Design the end closure of a 36 V battery worn outdoors. Datum: the centre of the pack; x along it, y forward, z up.

The main case is 75 deep (y) and 46 high (z), with 2.5 mm walls and square inside corners, and is open at x = -83. Its underside has two 3.3 mm screw holes at x = -79.6, y = ±24. The whole battery may be 240 long, so the closure ends at x = -120.

Inside, the cell pack ends in a circuit board 58 × 36 mm, whose outer face is at x = -76; its components rise to x = -80.4 within y = ±20. The closure must keep this 1 kg pack from sliding out.

It also carries a 19 mm button, 24 deep, on the rear side, and a 16 mm socket, 22 deep, in the end face. Nuts 2.5 mm thick hold them from inside, 22 mm across flats on the button and 19 mm on the socket. Expect rain, knocks and daily plugging. 100 a year.

The shape is a thin box with a lip, bosses and openings on two sides. At 100 a year I print it in PA12 powder, which needs no tool, and paint it.

Walls are 2.5 mm, like the case's. A lip 6 mm long and 1.6 thick enters the case with 0.2 mm play on each side, so it lines up the two halves and covers the seam. Alone it would not keep rain out, as water can creep through the 0.2 mm gap to the live board. So the cap goes on with a bead of neutral-cure silicone all round the lip, which is cut and renewed whenever the battery is opened, and the button and socket go in with some under their flanges. The two screws get some under their heads too, as their holes open into the gap and run right through the bosses. The cap's outer edge at the seam is chamfered 0.6 mm.

Two bosses reach in to x = -76.2, 0.2 mm short of the board's bare corners, outside its components. They stop the pack, and they take 2.9 mm tapping screws from below in 2.2 mm holes.

The button sits at x = -100 in the middle of the rear side, and the socket at y = 18 in the end. Their bodies then pass each other with over 20 mm between them.

The button's nut decides how far the button stands from the seam. Its corners sweep a radius of 12.7 mm, and the lip's root, which stands 1.8 mm proud of the wall inside, begins at x = -86, 14 mm from the button's middle. That leaves the nut 1.3 mm; with the button at x = -98 there would be only 12 mm, and the nut could not be turned home.

The part in FreeCAD (millimetres):

```python
"""Battery cap."""

import FreeCAD as App
import Part
from FreeCAD import Vector

ON_BUTTON_D = 19
BATTERY_L, BATTERY_D, BATTERY_H, BATTERY_WALL, BATTERY_R = 240, 75, 46, 2.5, 8
BATTERY_SEAM = -83
BATTERY_BUTTON = -100  # its nut turns clear of the lip's root
BATTERY_SOCKET = 18
CAP_LIP, CAP_BOSS, CAP_SCREW_Y, BATTERY_SOCKET_D = 6, (6.8, 7.4, 8.5), 24, 16  # the bosses' length, width and height


def block(x0, x1, width, height):
    """A box about the x axis."""
    return Part.makeBox(x1 - x0, width, height, Vector(x0, -width / 2, -height / 2))


def battery_body(inset, edge):
    width = BATTERY_D - 2 * inset
    body = block(inset - BATTERY_L / 2, BATTERY_L / 2 - inset, width, BATTERY_H - 2 * inset)
    body = body.makeFillet(BATTERY_R - inset, [e for e in body.Edges if abs(e.CenterOfMass.y) < 1e-4])
    if edge:
        body = body.makeChamfer(edge, [e for e in body.Edges if abs(e.CenterOfMass.y) > width / 2 - 1e-4])
    return body


def make_battery_cap():
    inside = (BATTERY_D - 2 * BATTERY_WALL, BATTERY_H - 2 * BATTERY_WALL)
    cap = battery_body(0, 1.5).common(block(-BATTERY_L, BATTERY_SEAM, 2 * BATTERY_D, 2 * BATTERY_H)).Solids[0]
    cap = cap.makeChamfer(0.6, [e for e in cap.Edges if abs(e.CenterOfMass.x - BATTERY_SEAM) < 1e-4])  # the seam
    cap = cap.cut(battery_body(BATTERY_WALL, 0))

    # a lip that enters the case, in a bead of silicone
    root, lip, bore = [
        block(BATTERY_SEAM + x0, BATTERY_SEAM + x1, inside[0] - less, inside[1] - less)
        for less, x0, x1 in ((0, -3, 0), (0.4, 0, CAP_LIP), (3.6, -3, CAP_LIP))
    ]
    lip = root.fuse(lip).cut(bore)

    # the screws' bosses also keep the cell pack in
    bosses = [
        Part.makeBox(CAP_BOSS[0], CAP_BOSS[1], CAP_BOSS[2] - 0.2,
                     Vector(BATTERY_SEAM, j * CAP_SCREW_Y - CAP_BOSS[1] / 2, 0.2 - inside[1] / 2))
        for j in (1, -1)
    ]
    cap = cap.multiFuse([lip] + bosses).removeSplitter()

    holes = [
        Part.makeCylinder(2.2 / 2, BATTERY_WALL + CAP_BOSS[2],
                          Vector(BATTERY_SEAM + CAP_BOSS[0] / 2, j * CAP_SCREW_Y, -BATTERY_H / 2))
        for j in (1, -1)
    ]
    holes.append(Part.makeCylinder((ON_BUTTON_D + 0.3) / 2, BATTERY_WALL,
                                   Vector(BATTERY_BUTTON, -BATTERY_D / 2, 0), Vector(0, 1, 0)))
    holes.append(Part.makeCylinder((BATTERY_SOCKET_D + 0.3) / 2, BATTERY_WALL,
                                   Vector(-BATTERY_L / 2, BATTERY_SOCKET, 0), Vector(1, 0, 0)))
    return cap.cut(holes).removeSplitter()


result = make_battery_cap()
Part.show(result)
```
